An aileron servo comes out through the underside of an aircraft's right wing, fixed to its cover. The cover is 50 mm fore and aft, 64 mm spanwise and 1.6 mm thick, and must lie flush. Its four 2.2 mm tapping screws, 6.5 mm long, sit on 36 x 55 mm.

Design the seat that holds the cover in a 50.6 x 64.6 mm window in the 1 mm lower skin. The servo and its ears need 44 mm fore and aft, and from the cover's centre 19 mm to one end and 17 to the other.

From the same centre there is a web 33 mm ahead, a rib 39 mm inboard and the upper skin about 25 mm above. The pushrod loads the cover with up to 47 N fore and aft, 14 mm outboard of its centre and 9.4 mm below its outer face. 120 a year, used outdoors.

The skin is only 1 mm thick and cannot hold a screw, so the frame has to bring both the ledge and the thread. PA12 from powder takes tapping screws and can follow the skin's slight curve on its glued face.

The outline is 60 x 74 mm. That leaves a band 4.7 mm wide round the cover's pocket to bond to the skin, and still clears the web and the rib.

The pocket puts the cover flush on a ledge 1.6 mm thick. The opening through it is 47.5 x 48 mm: the servo's 44 mm passes, and the ledge stays about 8 mm wide at both ends, where the screws are. Four 6 mm bosses with 1.75 mm pilot holes rise 8 mm from the cover's outer face and give the screws their depth. Shared by four screws, 47 N is 12 N each. As it acts 14 mm outboard of the centre, the outboard two take 16 N. It also acts 11 mm below the ledge, which pulls two screws at a time with 47 x 11 / 36 / 2 = 7 N each. On 4.9 mm of thread, 16 N is a pressure of 1.5 MPa, which PA12 carries easily.

The model, in build123d:

```python
"""Right servo frame, drawn in its place in the aircraft: x forward, y to the left, z up from the wing's chord plane.
The centre of the cover's outer face lies at (-52.4, -936, -9.1), and the cover is tilted 2.1 degrees, front edge down."""

import functools
import math
from build123d import *

GLUE = 0.1  # bond line
WING_BOND = 0.15
WALL = 1.6  # printed walls that carry load
LEFT, RIGHT, UPPER, LOWER = 1, -1, 1, -1
SKIN = 1.0
WING_EDGE = 0.9
WING_LE, WING_TE = 135, -180
ROOT_UP, ROOT_DOWN = 25, 12.6  # 12 % section
BOOM_Y = 500
SADDLE_W = 40
JOINT_GAP = 0.2
PANEL_ROOT = BOOM_Y + SADDLE_W / 2 + JOINT_GAP
WING_TIP = [(1150, 42, WING_TE, 17.8, 8.9), (1185, 35, WING_TE, 17.2, 8.6), (1220, 20, WING_TE, 16, 8), (1250, -5, WING_TE, 13.6, 6.9),
            (1275, -42, WING_TE, 10.2, 5.3), (1292, -90, WING_TE, 6.4, 3.6), (1300, -140, WING_TE, 3, 2.2)]
AILERON_Y = 950
HINGE_X = -120
HINGE_Z = 2.5
SERVO_T = 10
SERVO_OFFSET = 8
HATCH_W, HATCH_L, HATCH_T, HATCH_SCREWS = 50, 64, 1.6, (36, 55)
ARM_V = 14
ROD_L = 60
SERVO_DEPTH = HATCH_T + SERVO_T / 2
AILERON_BAY_Z, AILERON_BAY_TILT = -9.1, 2.1
TAP_PILOT = 1.75


def thickness(t):
    """The NACA four-digit thickness form at t of the chord, 1 at its crest."""
    return 10 * (0.2969 * math.sqrt(t) - 0.126 * t - 0.3516 * t ** 2 + 0.2843 * t ** 3 - 0.1036 * t ** 4)


def flank(le, te, height, edge, wall, t):
    """The point at t of the chord on one face of an aerofoil, or on the surface that lies wall inside it."""
    if t == 0:
        return le - wall, 0
    rise = lambda u: (height - 0.3 * edge) * thickness(u) + edge * u
    slope = (rise(t) - rise(t * 0.999)) / (0.001 * t * (le - te))
    high = rise(t) - wall * (math.hypot(1, slope) - slope * (1 - t))
    return le - wall - (le - wall - te) * t, max(high, 0.6 * rise(t)) if t < 0.25 else high


def aerofoil(row, wall=0.0, side=0, skirt=0.0, edge=WING_EDGE, upright=False):
    """The section at a row, whole or its upper or lower half. skirt carries a half on past the chord plane, with draft."""
    station, le, te, up, down = row
    at = (lambda x, h: Vector(x, h, station)) if upright else (lambda x, h: Vector(x, station, h))
    reach = 1
    while wall and not side and sum(flank(le, te, h, edge, wall, reach)[1] for h in (up, down)) < 1.2:
        reach -= 0.002
    faces = []
    for way in (side,) if side else (UPPER, LOWER):
        points = [flank(le, te, up if way > 0 else down, edge, wall, reach * (k / 14) ** 2) for k in range(15)]
        points[0] = (points[0][0], WING_BOND / 2 if side and not wall else 0)
        faces.append(Edge.make_spline([at(x, way * h) for x, h in points], parameters=list(range(15))))
    if side:
        feet = [at(te - skirt / 8, -side * skirt), at(le - wall + skirt / 8, -side * skirt)] if skirt else [at(te, side * WING_BOND / 2)]
        corners = [faces[0] @ 1, *feet, faces[0] @ 0]
        return Wire([faces[0], *(Edge.make_line(a, b) for a, b in zip(corners, corners[1:]))])
    return Wire([faces[0], Edge.make_line(faces[0] @ 1, faces[1] @ 1), faces[1]])


def between(a, b, station):
    return tuple(p + (q - p) * (station - a[0]) / (b[0] - a[0]) for p, q in zip(a, b))


def centre_row(y):
    return y, WING_LE, WING_TE, ROOT_UP, ROOT_DOWN


def panel_row(y):
    return between(centre_row(PANEL_ROOT), WING_TIP[0], y)


def foil_body(straight, tip=(), wall=0.0, **how):
    """A straight taper through two rows, and a rounded tip through more; with wall, the room inside."""
    parts = [Solid.make_loft([aerofoil(r, wall, **how) for r in straight], True)] if straight else []
    if tip:
        rows = [(r[0] - (0.7 if how.get("side") else 1.2) * wall * (r[0] - tip[0][0]) / abs(tip[-1][0] - tip[0][0]), *r[1:]) for r in tip]
        parts.append(Solid.make_loft([aerofoil(r, wall, **how) for r in rows]))
    return parts[0].fuse(parts[1]) if len(parts) > 1 else parts[0]


def panel_form(y0, y1, wall=0.0):
    return foil_body([panel_row(y0), panel_row(y1)], (), wall)


def level(z):
    return Plane.XY.offset(z)


def grid(dx, dy, x=0, y=0):
    return [(x + i * dx / 2, y + j * dy / 2) for i in (-1, 1) for j in (-1, 1)]


AILERON_SERVO_Z = AILERON_BAY_Z + SERVO_DEPTH + SERVO_OFFSET * math.sin(math.radians(AILERON_BAY_TILT))
AILERON_SERVO_X = HINGE_X + math.sqrt(ROD_L ** 2 - (HINGE_Z - AILERON_SERVO_Z) ** 2)


def wing_bay(hand):
    at_shaft = Location((AILERON_SERVO_X, hand * AILERON_Y, AILERON_SERVO_Z), (0, AILERON_BAY_TILT, 0))
    return at_shaft * Location((SERVO_OFFSET, -hand * ARM_V, -SERVO_DEPTH), (0, 0, 90 - 90 * hand))


def bay_frame(height):
    """The seat of a servo hatch, and what is cut away for the hatch, the servo and the screws."""
    with BuildPart() as seat:
        with BuildSketch(level(-2)):
            RectangleRounded(HATCH_W + 10, HATCH_L + 10, 8)
        extrude(amount=2 + HATCH_T + WALL)
        with BuildSketch():
            with Locations(*grid(*HATCH_SCREWS)):
                Circle(3)
        extrude(amount=height)
    with BuildPart() as opening:
        with BuildSketch(level(-3)):
            RectangleRounded(HATCH_W + 0.6, HATCH_L + 0.6, 4.3)
        extrude(amount=3 + HATCH_T)
        with BuildSketch():
            RectangleRounded(HATCH_W - 2.5, HATCH_SCREWS[1] - 7, 2)
        extrude(amount=HATCH_T + WALL + 1)
        with BuildSketch():
            with Locations(*grid(*HATCH_SCREWS)):
                Circle(TAP_PILOT / 2)
        extrude(amount=height + 0.5)
    return seat.part, opening.part


@functools.cache
def make_left_servo_frame():
    seat, opening = bay_frame(8)
    with BuildPart() as piece:
        add(wing_bay(LEFT) * seat)
        add(panel_form(AILERON_Y - 70, AILERON_Y + 70, SKIN + GLUE), mode=Mode.INTERSECT)
        add(wing_bay(LEFT) * opening, mode=Mode.SUBTRACT)
    return piece.part


piece = make_left_servo_frame()
hand = RIGHT

with BuildPart() as other:
    add(piece if hand == LEFT else piece.mirror(Plane.XZ))

result = other.part
```
